Holds a live brass brush guide in an earthed motor housing, 163 V. Radii are from the shaft axis.

- Guide: radius 30 to 55, 21 mm round with flats 10 mm apart, wide way along the shaft; two grooves 0.5 mm deep, one at radius 31 to 33, to be left free for the soldered lead, and one at 39 to 41.
- Housing: 25 mm bore from radius 49 to 66. Below it, a slot 24.2 × 17.2 mm, corners R6.5, long way along the shaft, through a web ending at radius 44.6. Epoxy holds the holder in the bore and seals it.
- Contact disc on the guide's outer end: 18.6 mm across, 0.8 thick. Two ears, 6 wide and 13.2 across their outsides, reach 6.5 mm inward beside the flats. The disc must not turn.
- Screw cap M20 × 1, threaded at radius 56.8 to 61.6, with an 18 × 1.5 O-ring at 62.6 in an 18.4 mm groove; head 20.5 mm.
- Creepage from guide to web: 10 mm or more.
- Commutator radius 28, not to be touched.
- 5,000 a year.

Bakelite insulates, keeps its shape when hot and can be moulded straight round the guide. It fills the guide's outer groove, which locks the guide lengthways.

A shoulder at radius 49 sets the depth. Below it an oblong nose of 24 × 17 mm fits the slot with 0.1 mm a side, so the brushes stand square to the commutator. The nose runs on to radius 34, 10.6 mm past the web. With its end wall of 1.3 mm, creepage is over 11 mm. Its sides have 0.6° of draft.

The 24.9 mm head fills the bore up to radius 66, with 0.05 mm a side for the epoxy. Two slots beside the guide, 6.7 mm wide and 7 mm deep, take the disc's ears and stop it turning.

The M20 × 1 thread runs from radius 56.6 to 61.4 and is cut after moulding. Above it the mouth is 20.8 mm, which leaves the O-ring a gap of 1.2 mm, a squeeze of 20%.

The model, in CadQuery:

```python
"""Brush holder. z = 0 is its inner end, at radius 34 from the shaft axis; z points outward and x runs along the shaft."""

import cadquery as cq

DRAFT = 1.0
SKIN_DRAFT = 0.6
GLUE = 0.05
HOLDER_SEAT_R = 49
GUIDE_D, GUIDE_W, GUIDE_R, GUIDE_L = 21, 10, 30, 25
HOLDER_HEAD_D, HOLDER_R, HOLDER_TOP_R = 25, 34, 66
HOLDER_NOSE = (24, 17, 6.5)
CAP_THREAD = (20, 1)
DISC_T = 0.8
DISC_EAR = (6, 6.5)
DISC_R = GUIDE_R + GUIDE_L
CAP_SINK = (20.8, 4.6)


def turned(outline):
    points = [(d / 2, z) for d, z in outline]
    return cq.Workplane("XZ").polyline(points).close().revolve(360, (0, 0), (0, 1))


def rounded_rectangle(width, height, radius):
    return cq.Sketch().rect(width, height).vertices().fillet(radius)


GUIDE_GROOVES, GUIDE_GROOVE = (1, 9), (20, 2)  # the lead is soldered into the first on the bench, the second keys the moulding


def guide_blank(grooves):
    guide = (
        cq.Workplane("XY")
        .circle(GUIDE_D / 2)
        .extrude(GUIDE_L)
        .intersect(cq.Workplane("XY").rect(2 * GUIDE_D, GUIDE_W).extrude(GUIDE_L))
    )
    for z in grooves:
        groove = (
            cq.Workplane("XY", origin=(0, 0, z))
            .circle((GUIDE_D + 1) / 2)
            .circle(GUIDE_GROOVE[0] / 2)
            .extrude(GUIDE_GROOVE[1])
        )
        guide = guide.cut(groove)
    return guide


HOLDER_L, HOLDER_SHOULDER, HOLDER_FLOOR = HOLDER_TOP_R - HOLDER_R, HOLDER_SEAT_R - HOLDER_R, DISC_R - HOLDER_R
HOLDER_SEAT_D, CAP_MINOR = HOLDER_HEAD_D - 2 * GLUE, CAP_THREAD[0] - CAP_THREAD[1]
HOLDER_THREAD = (HOLDER_FLOOR + 1.6, HOLDER_L - CAP_SINK[1])
HOLDER_MOUTH = [(CAP_SINK[0] + 1, HOLDER_L), (CAP_SINK[0] + 0.07, HOLDER_L - 1), (CAP_SINK[0], HOLDER_THREAD[1])]
EAR_OUT = GUIDE_W / 2 + 2 * DISC_T


def holder_body(head):
    """The holder, solid where the guide lies; head is its section from the shoulder round to the floor."""
    nose = (
        cq.Workplane("XY", origin=(0, 0, HOLDER_SHOULDER))
        .placeSketch(rounded_rectangle(*HOLDER_NOSE))
        .extrude(-HOLDER_SHOULDER, taper=SKIN_DRAFT)
        .faces("<Z")
        .edges()
        .fillet(0.5)
    )
    ear_slots = (
        cq.Workplane("XY", origin=(0, 0, HOLDER_FLOOR))
        .placeSketch(rounded_rectangle(DISC_EAR[0] + 0.7, 2 * EAR_OUT + 0.7, 0.3))
        .extrude(-DISC_EAR[1] - 0.5, taper=DRAFT)
    )
    return turned([(0, HOLDER_SHOULDER), *head, (0, HOLDER_FLOOR)]).union(nose).cut(ear_slots)


holder = holder_body([(HOLDER_SEAT_D, HOLDER_SHOULDER), (HOLDER_SEAT_D, HOLDER_L), *HOLDER_MOUTH, (CAP_THREAD[0], HOLDER_THREAD[1]),
                      (CAP_THREAD[0], HOLDER_THREAD[0]), (CAP_MINOR, HOLDER_THREAD[0]), (CAP_MINOR, HOLDER_FLOOR)])

result = holder.cut(guide_blank(GUIDE_GROOVES).translate((0, 0, GUIDE_R - HOLDER_R)))
```
